- Clips onto the deck of a small indoor quadcopter, covering two infrared receivers and an aerial. 150,000 needed a year.
- Datum: centre of the deck's top face, z up.
- Receivers at (±7.4, 0) reach z 4.6 and 10.5 mm from the centre. They must see 940 nm light from all sides through the part.
- Aerial pegs reach z 5.5, the thickest 3 mm across at the centre.
- Four lugs on the deck, 1.2 mm high, have their outer faces at radius 15.75 mm. They take side pushes.
- Two slots in the deck, 3.2 mm wide, end at x = ±13.65. Beside each, a catch faces down at z −4.15. The circuit board lies at z −8.9.
- A hand presses down with 20 N.
- Fitted from above, without tools, once the aerial is in place.

Infrared has to pass and a hand has to be carried, so I choose polycarbonate, dyed without pigment and moulded in a polished cavity. The shell is 1.15 mm thick, 34 mm across and 7.7 mm high, which leaves about 1 mm over the middle peg.

The foot is a ring. It spreads 20 N over π(17² − 15.85²) = 119 mm², under 0.2 MPa, so the hooks carry none of the push. Its inside clears the lugs by 0.1 mm.

Two hooks, about 1.2 mm thick, reach down through the slots. Each barb stands out 0.4 mm and must bend back 0.35 mm to enter. Even if only the 4.3 mm below the foot bends, the strain is 1.5 × 1.2 × 0.35 / 4.3² = 3.4 %, which polycarbonate takes in a single snap. A sloped nose leads each hook in. The barbs are undercuts, so each costs a slide in the mould. Two 0.6 mm notches break the foot.

The model, in CadQuery:

```python
"""Dome. The dome stands on z = 0; its two hooks pass through the deck and catch under it."""

import math
import cadquery as cq

WALL = 0.9
DRAFT = 0.6
PLAY = 0.1
DOME_R, DOME_BAND, DOME_HEIGHT, DOME_WALL = 17.0, 1.3, 7.7, 1.15
DOME_VENT, DOME_VENT_BEARING = 0.6, 22
HOOK_X, HOOK_WIDTH, HOOK_REACH, HOOK_BARB, HOOK_NOSE = 13.6, 3.0, 4.3, 0.4, 1.4
HOOK_THICK = 1.15


def lean(height, angle=DRAFT):
    return height * math.tan(math.radians(angle))


def arch(width, low, top, length):
    """A round-topped slot that runs along y."""
    foot, foot_r = low - width, width / 2 + lean(top - low, 1)
    head, head_r = top - width / 2, width / 2
    tilt = math.asin((foot_r - head_r) / (head - foot))
    foot_x, foot_z = foot_r * math.cos(tilt), foot + foot_r * math.sin(tilt)
    head_x, head_z = head_r * math.cos(tilt), head + head_r * math.sin(tilt)
    return (
        cq.Workplane("XZ")
        .moveTo(-foot_x, foot_z)
        .lineTo(foot_x, foot_z)
        .lineTo(head_x, head_z)
        .threePointArc((0, top), (-head_x, head_z))
        .close()
        .extrude(length / 2, both=True)
    )


def dome_body(inset=0):
    crown = cq.Edge.makeSpline(
        [
            cq.Vector(DOME_R - lean(DOME_BAND, 2), DOME_BAND),
            cq.Vector(0.7 * DOME_R, DOME_BAND + 0.66 * (DOME_HEIGHT - DOME_BAND)),
            cq.Vector(0, DOME_HEIGHT),
        ],
        tangents=[cq.Vector(-0.3, 1).normalized() * 0.7, cq.Vector(-1, 0)],
        scale=False,
    )
    points = []
    for k in range(11):
        point, along = crown.positionAt(k / 10), crown.tangentAt(k / 10)
        points.append((point.x - along.y * inset, point.y + along.x * inset))
    return (
        cq.Workplane("XZ")
        .moveTo(0, 0)
        .lineTo(DOME_R - inset, 0)
        .lineTo(*points[0])
        .spline(points[1:], tangents=[(-0.3, 1), (-1, 0)], includeCurrent=True)
        .close()
        .revolve(360, (0, 0), (0, 1))
    )


inner = HOOK_X - HOOK_THICK
hook = (
    cq.Workplane("XZ")
    .polyline([
        (inner - 0.2, DOME_HEIGHT),
        (inner, -HOOK_REACH - HOOK_NOSE),
        (HOOK_X - 0.3, -HOOK_REACH - HOOK_NOSE),
        (HOOK_X + HOOK_BARB, -HOOK_REACH - 0.3),
        (HOOK_X + HOOK_BARB, -HOOK_REACH),
        (HOOK_X, -HOOK_REACH),
        (HOOK_X, 0),
        (HOOK_X + HOOK_BARB + PLAY, 0),
        (HOOK_X + HOOK_BARB + 0.25, DOME_HEIGHT),
    ])
    .close()
    .extrude(HOOK_WIDTH, both=True)
)

# The hook's sides narrow towards its nose.
root = HOOK_WIDTH / 2 + PLAY
tip = root - lean(DOME_HEIGHT + HOOK_REACH + HOOK_NOSE)
sides = (
    cq.Workplane("YZ")
    .polyline([
        (-root, DOME_HEIGHT),
        (-tip, -HOOK_REACH - HOOK_NOSE),
        (tip, -HOOK_REACH - HOOK_NOSE),
        (root, DOME_HEIGHT),
    ])
    .close()
    .extrude(DOME_R)
)

# Its root ends within the dome's wall.
room = dome_body(WALL / 2).union(cq.Workplane("XY").circle(DOME_R).extrude(-2 * HOOK_REACH))
arm = hook.intersect(sides).intersect(room)

result = dome_body().cut(dome_body(DOME_WALL)).union(arm).union(arm.mirror("YZ"))

vent = arch(DOME_VENT, 0, DOME_VENT + PLAY, 3).translate((0, -DOME_R, 0))
for side in (1, -1):
    result = result.cut(vent.rotate((0, 0, 0), (0, 0, 1), side * DOME_VENT_BEARING))
```
